This is the part of the pepper mill that the user grips and turns, and it carries the base colour, baked on at 150 °C.

It covers a black plastic core. With zero at the core's underside, the core has:

- a rim, 41 mm across, up to 0.9 mm
- a skirt above it, 39 mm across, narrowing slightly up to 13.8 mm
- gussets inside a 36 mm circle, up to 32 mm
- a central column, 10.8 mm across, with a flat top at 46.9 mm

An M5 threaded shaft comes out through the column. A knob on it bears on your part over a ring 5.5 to 9.9 mm across, with up to 200 N.

Normal grinding takes about 0.5 N m and should need no more than 30 N of grip force at the widest point; a jammed corn can take 2 N m. The whole mill has to stay light. We need 20,000 a year.

Baking calls for metal and the weight for a thin one: aluminium 3003, 0.8 mm thick.

The mouth is 41 mm, flush with the core's rim. From there the wall flares to 53 mm near the top, where the hand turns it: 0.5 N m / 26.5 mm = 19 N. A 2.5 mm radius rounds the upper edge.

Because the mouth is narrower than the top, a solid punch couldn't come out. The shell is spun to a straight cup, annealed, and necked in on a collapsing mandrel.

The lowest 3 mm of wall is straight, 39.4 mm inside, which leaves 0.2 mm a side over the skirt for glue. Even 5 mm of glued height sees only 0.17 MPa at 2 N m.

The shell is 46.5 mm tall, and its flat roof rests on the column, so the knob's load goes straight through the sheet. Its lower edge then stays 0.3 mm above the rim. A 5.5 mm hole lets the thread through.

The model, in CadQuery:

```python
"""Head shell. Z = 0 is its lower edge, 1.2 mm above the core's underside."""

import cadquery as cq

HEAD_SHELL = 0.8
MOUTH_R, HEAD_TOP_R, HEAD_H = 20.5, 27.5, 46.5
MOUTH_H, SHOULDER = 3, 2.5
SHAFT_HOLE = 5.5

shell = (
    cq.Workplane("XZ")
    .lineTo(MOUTH_R, 0)
    .lineTo(MOUTH_R, MOUTH_H)
    .tangentArcPoint((HEAD_TOP_R, HEAD_H), relative=False)
    .lineTo(0, HEAD_H)
    .close()
    .revolve(360, (0, 0), (0, 1))
    .edges(">Z")
    .fillet(SHOULDER)
    .faces("<Z")
    .shell(-HEAD_SHELL)
    .faces(">Z")
    .workplane(origin=(0, 0, 0))
    .hole(SHAFT_HOLE)
)

result = shell
```
